The load of a vacuum gripper must pass from its base plate to the spacer above without touching the plastic cover between them.

- Plate and spacer are 44 mm apart. Each is held by four M6 screws on Ø73, at 0, 90, 180 and 270°; they reach 10 to 11 mm into this part.
- The spacer has a Ø61.96 pilot, 2 mm long, and a slot for a Ø5 pin at 45° on Ø73.
- The plate carries two Ø5 pins on Ø73, at 45 and 240°, standing 5 mm proud.
- Four M6 screws on Ø50 further up are driven through the middle, with heads of Ø10.
- An ejector's flat side stands 44 mm from the axis; the cover's opening is Ø85.
- Side force is up to 200 N, 184 mm below its lower face.
- 800 a year.

A short thick ring does the whole job. Screw heads on Ø50 need at least Ø60 clear, and the pilot asks for Ø62, so that is the bore. The cover's opening limits the outside; at Ø84 it leaves 0.5 mm all round, and 2 mm to the ejector.

The wall is then 11 mm, with the Ø73 screw circle in its middle and 2.5 mm of metal on both sides of each M6. Threads are 15 mm deep from each end. Their drilled holes stop 10 mm apart, so the two sets can share the same angles.

On top, a reamed hole takes the pin that clocks the spacer. Below, one plate pin fits a reamed hole and the other a slot aimed at the first, so small errors in spacing don't jam. As the pins aren't opposite, the plate fits one way only.

It is cut and turned from thick 6061 tube, so little metal is wasted.

The part in build123d (millimetres):

```python
"""Gripper riser. Carries the load from the plate to the spacer, past the plastic cover"""

import math
from dataclasses import dataclass
from build123d import *

PITCH = {2: 0.4, 2.5: 0.45, 3: 0.5, 4: 0.7, 5: 0.8, 6: 1, 8: 1.25, 10: 1.5, 12: 1.75}  # ISO 261 coarse threads


@dataclass(frozen=True)
class Screws:
    """A circle of screws: thread, length, count, bolt circle, first angle, tapped depth, counterbore depth, and the step if they are not evenly spaced."""

    m: float
    length: int
    count: int
    circle: float
    start: float = 0
    tapped: float = 0
    sink: float = 0
    step: float = 0

    @property
    def angles(self):
        return [self.start + k * (self.step or 360 / self.count) for k in range(self.count)]

    @property
    def spots(self):
        return [polar(self.circle / 2, angle) for angle in self.angles]


def polar(radius, angle):
    return radius * math.cos(math.radians(angle)), radius * math.sin(math.radians(angle))


DOWEL_SLOT_PLAY = 2  # along the slot for the plate's second pin
SLIP = 0.02  # the slot is this much wider than its pin
SPACER_BOTTOM = 84
RISER = SPACER_BOTTOM
RISER_BORE = 62
RISER_HEIGHT = 44
RISER_SCREWS = Screws(6, 20, 4, 73, 0, tapped=15, sink=7)  # four down through the spacer, four up through the plate
RISER_DOWEL = Screws(5, 10, 1, RISER_SCREWS.circle, 45)  # clocks the riser on the spacer's pilot
PLATE_DOWELS = Screws(5, 10, 2, RISER_SCREWS.circle, 45, step=195)  # not opposite, so that the plate goes on one way only
RISER_SLOT_DEPTH = RISER_DOWEL.length / 2 + 1
HANGING = (Align.CENTER, Align.CENTER, Align.MAX)


def broken(corners):
    """An outline of (r, z) corners; a third number chamfers that corner."""
    points = []
    for before, corner, after in zip([corners[-1], *corners], corners, [*corners[1:], corners[0]]):
        here = Vector(*corner[:2])
        if len(corner) == 2:
            points.append(corner)
        else:
            points += [tuple(here + (Vector(*other[:2]) - here).normalized() * corner[2])[:2] for other in (before, after)]
    return points


def half_section(corners, plane=Plane.XZ):
    """The sketch that a round piece is revolved from."""
    with BuildSketch(plane) as sketch:
        with BuildLine():
            Polyline(*broken(corners), close=True)
        make_face()
    return sketch.sketch


def ring(inner, outer, low, high, edge=0):
    """The corners of a plain ring, by its radii."""
    corners = [(inner, low), (outer, low), (outer, high), (inner, high)]
    return [(*corner, edge) if edge and corner[0] else corner for corner in corners]


def round_piece(corners):
    with BuildPart() as piece:
        revolve(half_section(corners), Axis.Z)
    return piece.part


def from_above(spots, z):
    return [Pos(x, y, z) for x, y in spots]


def from_below(spots, z):
    return [Pos(x, y, z) * Rot(180, 0, 0) for x, y in spots]


def drill(places, diameter, depth):
    with Locations(*places):
        Cylinder(diameter / 2, depth, align=HANGING, mode=Mode.SUBTRACT)


def ream(places, diameter, depth):
    """Blind H7 holes; a pin stops on the drill's cone."""
    hole = round_piece([(0, 0), (diameter / 2, 0), (diameter / 2, -depth), (0, -depth - 0.3 * diameter)])
    with Locations(*places):
        add(hole, mode=Mode.SUBTRACT)


def drilled_depth(screws):
    return screws.tapped + 2 * PITCH[screws.m]


def tap(places, screws):
    """Blind threads, with the tap drill running on below them."""
    drill(places, screws.m, screws.tapped)
    drill(places, round(screws.m - PITCH[screws.m], 1), drilled_depth(screws))


def dowel_slot(pins, z=0):
    """The last dowel only clocks a piece: its slot points at what locates it, the first of two dowels or a pilot on the axis"""
    locator, last = Vector(pins.spots[0] if pins.count > 1 else (0, 0)), Vector(pins.spots[-1])
    with BuildSketch(Plane.XY.offset(z)) as slot:
        SlotCenterPoint(last, last + (locator - last).normalized() * DOWEL_SLOT_PLAY / 2, pins.m + SLIP)
    return slot.sketch


def riser_outline():
    return ring(RISER_BORE / 2, RISER / 2, 0, RISER_HEIGHT, 0.5)


with BuildPart() as riser:
    revolve(half_section(riser_outline()), Axis.Z)
    tap(from_above(RISER_SCREWS.spots, RISER_HEIGHT) + from_below(RISER_SCREWS.spots, 0), RISER_SCREWS)
    ream(from_above(RISER_DOWEL.spots, RISER_HEIGHT), RISER_DOWEL.m, RISER_DOWEL.length / 2)
    ream(from_below(PLATE_DOWELS.spots[:1], 0), PLATE_DOWELS.m, RISER_SLOT_DEPTH)
    extrude(dowel_slot(PLATE_DOWELS), RISER_SLOT_DEPTH, mode=Mode.SUBTRACT)

result = riser.part
```
